This plate closes the top of a welded riser and is the seat of a welding robot. Positions are in mm from its centre.

- Below: a square box of 10 mm mild steel walls, 390 outside, joined to the plate all round from outside.
- Above: the robot's machined foot, 300 square. Four M16 screws on a 260 square enter the plate by 17 mm.
- Two 12 mm dowels at (136, 98) and (−136, −98) stand 12 mm deep in the plate and locate the foot.
- Tipping moment at the foot: 2.3 kN m, from any side.
- The foot must lie flat once the riser is finished.
- 800 a year, used indoors.

Welding will pull this plate out of flat, so the order of work shapes it. It is laser-cut from 25 mm S235 and welded to the box. Only then are the threads cut, the top faced to 23 mm and the dowel holes reamed to 12 H7.

It is 404 mm square, which leaves a 7 mm ledge outside the box for the fillet weld. The four M16 threads go right through, so the chips drop out below. The tipping moment is worst over a corner, where it loads one screw with 2300 / (0.26 × √2) = 6.3 kN, which is little for 17 mm of M16 thread.

The dowel holes are 13 mm deep, 1 mm more than the pins need. The 150 mm hole in the middle is cut with the outline.

CAD program (OpenSCAD, mm):

```openscad
// Top plate.

$fn = 96;

eps = 0.2;
LEAD = 0.5;  // lead-in chamfer of seats and spigots

TOP_SIZE = 404;
TOP_T = 23;
TOP_R = 6;
TOP_HOLE = 150;
BOLT_SQUARE = 260;
BASE_BOLT = 16;
BASE_BOLTS = [for (x = [-1, 1], y = [-1, 1]) [x, y] * BOLT_SQUARE / 2];
BASE_DOWEL = [12, 24];
BASE_DOWELS = [[136, 98], [-136, -98]];

module rounded_square(size, r) {
    offset(r = r)
        square(size - 2 * r, center = true);
}

// H7, with a lead-in; goes down from z = 0
module bore(d, depth) {
    rotate_extrude()
        polygon([
            [0, -depth],
            [d / 2, -depth],
            [d / 2, -LEAD],
            [d / 2 + LEAD + eps, eps],
            [0, eps]
        ]);
}

difference() {
    linear_extrude(TOP_T)
        rounded_square(TOP_SIZE, TOP_R);

    translate([0, 0, -eps])
        cylinder(d = TOP_HOLE, h = TOP_T + 2 * eps, $fn = 240);

    // base bolts
    for (at = BASE_BOLTS)
        translate([at[0], at[1], -eps])
            cylinder(d = BASE_BOLT, h = TOP_T + 2 * eps);

    // dowels
    for (at = BASE_DOWELS)
        translate([at[0], at[1], TOP_T])
            bore(BASE_DOWEL[0], BASE_DOWEL[1] / 2 + 1);
}
```
